- Hides the joint at the foot of a truck's tiller and keeps fingers out of it.
- Datum: the tiller's pitch axis, which runs across; z up, X toward the walker.
- It turns with a steel disc of radius 61.9, z −70 to −60. The disc has two M4 threads in its rim at z −65, 50 degrees either side of straight behind.
- A fixed cover surrounds it with a 136 opening at about z −60.
- The arm's foot is 62 wide. It swings from upright to 70 degrees forward, in front of X 8 and above z −59. Behind the axis its cheeks sweep a radius of 60.5.
- With the dome in place, a pin with a 22 head goes in along the pitch axis, its 22 washer and screw from the other side, and a 10 pin at X 38.5, z −27. Rubber plugs for 25 holes then close both ends of the pitch axis.
- Hand knocks, indoors; 150 a year.

Between the cheeks' 60.5 sweep and the 136 opening there are only 7.5 mm, so wall and position must be exact. A thermoformed shell would vary too much. PC-ABS, injection-moulded in a simple tool, holds a wall of 3.5 mm. With an outside radius of 65, it leaves 1 mm inside and about 1.9 mm to the cover.

The top is a half ball, and the skirt below opens by 1° so that it leaves the mould upward. The slot for the arm is 66 wide at its floor and widens toward the top, so the same mould movement forms it. Below the slot a closed ring 14 mm high keeps the skirt round.

The dome alone does not keep fingers out: with the arm upright the slot is open in front from z −59 to the arm's end at z 55, and for 22 mm behind the arm, and a finger reaches the moving cheeks. A folding rubber gaiter has to close the slot, and a rebate 1.5 deep and 9 wide round the slot's outside is its seat. The rebate opens upward like the slot, so it needs no slide in the tool. It leaves 2 mm of wall, and the ring below the slot keeps its full 3.5 mm only in its lowest 5 mm.

The gaiter is a piece of its own, asked of the tiller arm's designer; until it is fitted, the slot is open. It is 1.5 thick, so it lies flush in the rebate and takes nothing from the gap to the cover. It slides on from the arm's top before the head is fitted, is glued into the rebate and strapped round the arm above its cheeks at z 95, and must be long enough to stretch 110 mm behind the arm and 155 mm in front. With the arm down, that front has to fold into about 55 mm, low over the cover; a sample must first show that it neither holds the arm up nor catches when the tiller swivels. The two 12 holes let a fingertip in too, with the cheeks about 20 mm behind, so they need rubber plugs once the small pin is in.

The side holes would need slides in the tool, so they are drilled in a jig: 25 for the headed pin, 12 for the small one, and two of 4.5 for the screws into the disc.

The model, in FreeCAD:

```python
"""Tiller dome."""

import math
import FreeCAD as App
import Part
from FreeCAD import Vector

FORE, FAR, UP = (Vector(*v) for v in ((1, 0, 0), (0, 1, 0), (0, 0, 1)))
PIVOT_Z = 405
TILLER_DROP = 70
DOME_R, DOME_T, DOME_SLOT = 65, 3.5, 66
GAITER_SEAT = (9, 1.5)  # width and depth of the rebate round the slot, for a glued rubber gaiter
DISC_Z = (335, 345)
SPRING_CRANK = 47
STOP_PIN_D = 10
SPRING_FOOT = (SPRING_CRANK * math.cos(math.radians(TILLER_DROP / 2)), -SPRING_CRANK * math.sin(math.radians(TILLER_DROP / 2)))
DRAFT = 1
CLEAR = {3: 3.4, 4: 4.5, 5: 5.5, 6: 6.6, 8: 9, 10: 11, 12: 13.5, 16: 17.5}


def polar(r, degrees):
    return r * math.cos(math.radians(degrees)), r * math.sin(math.radians(degrees))


def both_sides(points):
    """A half outline and its mirror image in the first coordinate."""
    return [*points, *[(-p[0], *p[1:]) for p in reversed(points)]]


SLOPE = math.tan(math.radians(DRAFT))
DOME_SCREW_WAYS = [Vector(*polar(1, a), 0) for a in (130, 230)]
DOME_SCREW_Z = sum(DISC_Z) / 2 - PIVOT_Z
DOME_FOOT = DISC_Z[0] - PIVOT_Z - 3
DOME_SEAT = DOME_R - SLOPE * DOME_SCREW_Z
DOME_HOLES = [(0, 0, 25), (*SPRING_FOOT, STOP_PIN_D + 2)]  # x, z, diameter: the pins' ways in


def dome_body(r):
    skirt = Part.makeCone(r - SLOPE * DOME_FOOT, r, -DOME_FOOT, Vector(0, 0, DOME_FOOT))
    cap = Part.makeSphere(r, Vector(0, 0, 0), UP, 0, 90, 360)
    return skirt.fuse(cap).removeSplitter()


def dome_slot(rim=0):
    """The arm's way out, or the same widened by a rim."""
    floor, half, top = DISC_Z[1] - PIVOT_Z + 1 - rim, DOME_SLOT / 2 + rim, DOME_R + rim
    points = [Vector(8 - rim, y, z) for y, z in both_sides([(half, floor), (half + SLOPE * (top - floor), top)])]
    return Part.Face(Part.makePolygon([*points, points[0]])).extrude(FORE * top)


def gaiter_rebate():
    width, depth = GAITER_SEAT
    return dome_slot(width).cut(dome_body(DOME_R - depth))


dome = dome_body(DOME_R)
dome = dome.cut(dome_body(DOME_R - DOME_T)).cut(dome_slot())
dome = dome.cut(gaiter_rebate())
for x, z, d in DOME_HOLES:
    dome = dome.cut(Part.makeCylinder(d / 2, 2 * DOME_R + 4, Vector(x, -DOME_R - 2, z), FAR))
for way in DOME_SCREW_WAYS:
    dome = dome.cut(Part.makeCylinder(CLEAR[4] / 2, 2 * DOME_T, way * (DOME_SEAT + 1) + UP * DOME_SCREW_Z, way * -1))

result = dome.removeSplitter()
Part.show(result)
```
